Under each rear motor of a drone a round housing holds a lamp board, and this cover closes the housing from below while letting the light shine down; it must come off again for service. From the centre of the housing's lower rim, z up and x outward along the arm, the rim is 26.8 mm outside and 24.2 mm inside, the 15 × 7.6 mm lamp board has its underside at z 3.6, and the motor's floor lies from z 7.4 to 9 with two openings, 3.1 mm along x and 2 mm across, centred at x 5 and 8.2 mm to either side, above which the motor's foot leaves gaps up to z 11.8. The ground is at z −6.8 when the craft stands, the cover sees vibration and outdoor knocks but no steady load, and two go on each of 50,000 craft a year.

The light and the need to snap off and on again both point to polycarbonate, moulded with a smoke tint. The cap is a shallow dish 3.6 mm deep, which leaves 3.2 mm to the ground. It narrows from 26.8 mm at the rim to 21.2 mm below. A spigot 24 mm across enters the housing by 2 mm and centres it.

Two fingers, 2.6 mm wide and about 1.2 mm thick, pass beside the lamp board and through the floor's openings. Their barbs catch over the floor by 0.65 mm. Each finger is free for 6.9 mm, so the strain as it snaps in is 1.5 × 1.2 × 0.65 / 6.9² = 2.5%, which suits occasional service rather than daily use. That holds only for a rounded root. Left sharp, the corner where each finger's outer face meets the step at z 2, on the side that stretches, could double the strain to 5%, and polycarbonate stands about 4% even once. So that corner is rounded by 0.6 mm, half the finger's thickness. The barbs are ramped on both faces, so the cap can be prised off without reaching inside.

The mould parts at the widest band, and two slides free the barbs. Each finger's foot starts at z −2.6, which keeps it within the dish's wall; from z −2.9 a corner of it would stand 0.1 mm proud of the outside.

The part in build123d (millimetres):

```python
"""Pod cap. The rear pod's lamp cap, its shoulder on z = 0."""

import math
from build123d import *

WALL = 1.4  # the dish's floor, at its edge
FINE = 1.1  # the fingers, which taper a little about this
DRAFT = 1.0
SHELL_DRAFT = 0.7  # sides of the fingers
POD_R = 13.4
POD_BORE = 12.1
POD_H = 16
POD_SEAT = 9
CAP_H, CAP_R, CAP_SPIGOT = 3.6, 10.6, 2
FINGER_AT, FINGER_W, FINGER_BARB, FINGER_RAMP, FINGER_PLAY = (5, 9.1), 2.6, 0.75, 30, 0.1  # the cap's snap fingers, by their outer faces
FINGER_ROOT = 0.6  # rounds each finger's root on the side that stretches


def slope(degrees):
    return math.tan(math.radians(degrees))


def oblong(x0, x1, y0, y1, r=0):
    return [(x0, y0, r), (x1, y0, r), (x1, y1, r), (x0, y1, r)]


def centred(w, h, r=0, x=0, y=0):
    return oblong(x - w / 2, x + w / 2, y - h / 2, y + h / 2, r)


def ring(corners, z=0.0, inset=0.0):
    """The outline through anticlockwise corners at height z, moved inward by inset (one value, or one a side)."""
    count = len(corners)
    insets = inset if isinstance(inset, list) else [inset] * count
    spots = [Vector(c[0], c[1], z) for c in corners]
    ways = [(spots[(k + 1) % count] - spots[k]).normalized() for k in range(count)]
    bends = []
    for k, corner in enumerate(corners):
        a, b = ways[k - 1], ways[k]
        turn = a.cross(b).Z
        spot = spots[k] + (b * insets[k - 1] - a * insets[k]) / turn
        if len(corner) < 3 or not corner[2]:
            bends.append((spot,))
            continue
        r = max(corner[2] - math.copysign(1, turn) * (insets[k - 1] + insets[k]) / 2, 0.3)
        half = math.acos(a.dot(b)) / 2
        bends.append((spot - a * r * math.tan(half), spot + (b - a).normalized() * r * (1 / math.cos(half) - 1), spot + b * r * math.tan(half)))
    edges = []
    for bend, following in zip(bends, bends[1:] + bends[:1]):
        if len(bend) == 3:
            edges.append(Edge.make_three_point_arc(*bend))
        edges.append(Edge.make_line(bend[-1], following[0]))
    return Wire(edges)


def stacked(*rings):
    return Solid.make_loft(list(rings), ruled=True)


def prism(corners, z0, z1, inset=0.0):
    return Solid.extrude(Face(ring(corners, z0, inset)), (0, 0, z1 - z0))


def tapered(corners, z0, z1, true_at, lean=DRAFT, inset=0.0):
    """A prism whose sides lean in going up (out, if lean is negative), at its true size at one height."""
    leans = lean if isinstance(lean, list) else [lean] * len(corners)
    return stacked(*(ring(corners, z, [inset / math.cos(math.radians(a)) + (z - true_at) * slope(a) for a in leans]) for z in (z0, z1)))


def cone(d0, d1, z0, z1, at=(0, 0)):
    plane = Plane((at[0], at[1], z0), x_dir=(1, 0, 0), z_dir=(0, 0, math.copysign(1, z1 - z0)))
    return Solid.make_cylinder(d0 / 2, abs(z1 - z0), plane) if d0 == d1 else Solid.make_cone(d0 / 2, d1 / 2, abs(z1 - z0), plane)


def rod(d, z0, z1, at=(0, 0)):
    return cone(d, d, z0, z1, at)


def turned(profile, arc=360):
    """A profile of (r, z) revolved about z, centred on +x if it is only a sector."""
    face = Face(Wire.make_polygon([(r, 0, z) for r, z in profile]))
    return Solid.revolve(face if arc == 360 else face.rotate(Axis.Z, -arc / 2), arc, Axis.Z)


ALONG_X = Plane.YZ.location  # lays a shape built along z along +x: its x and y become y and z


def cap_finger():
    """It passes the pod's floor and catches over it, in a gap of the motor's base; the barb is ramped both ways, so the cap can be prised off"""
    x, y = FINGER_AT
    catch, foot = POD_SEAT - FINGER_PLAY * slope(FINGER_RAMP), 1 - CAP_H  # the foot stays within the dish's wall
    side = [(y - FINE - 0.2, foot), (y + 0.3, foot), (y + 1.3, -0.8), (y + 1.3, CAP_SPIGOT), (y, CAP_SPIGOT, FINGER_ROOT), (y, catch), (y + FINGER_BARB, catch + FINGER_BARB * slope(FINGER_RAMP)), (y + FINGER_BARB, catch + 0.8),
            (y - 0.2, catch + 2.2), (y - FINE + 0.1, catch + 2.2)]
    finger = ALONG_X * prism(side, x - FINGER_W, x + FINGER_W)
    return finger & tapered(centred(FINGER_W, 2 * POD_R, 0, x), foot - 1, POD_H, POD_SEAT, SHELL_DRAFT) & rod(2 * POD_BORE - 0.6, foot - 1, POD_H)


spigot = POD_BORE - 0.12
with BuildPart() as cap:
    add(turned([(0, 0.25 - CAP_H), (CAP_R - 1.6, 0.25 - CAP_H), (CAP_R - 1.3, -CAP_H), (CAP_R, -CAP_H), (POD_R, -0.7), (POD_R, 0), (spigot, 0), (spigot - 0.03, CAP_SPIGOT), (spigot - 1.05, CAP_SPIGOT),
                (spigot - 1.15, -1.1), (CAP_R - 0.7, WALL - CAP_H), (0, WALL - CAP_H)]))
    add([cap_finger(), cap_finger().mirror(Plane.XZ)])

result = cap.part
```
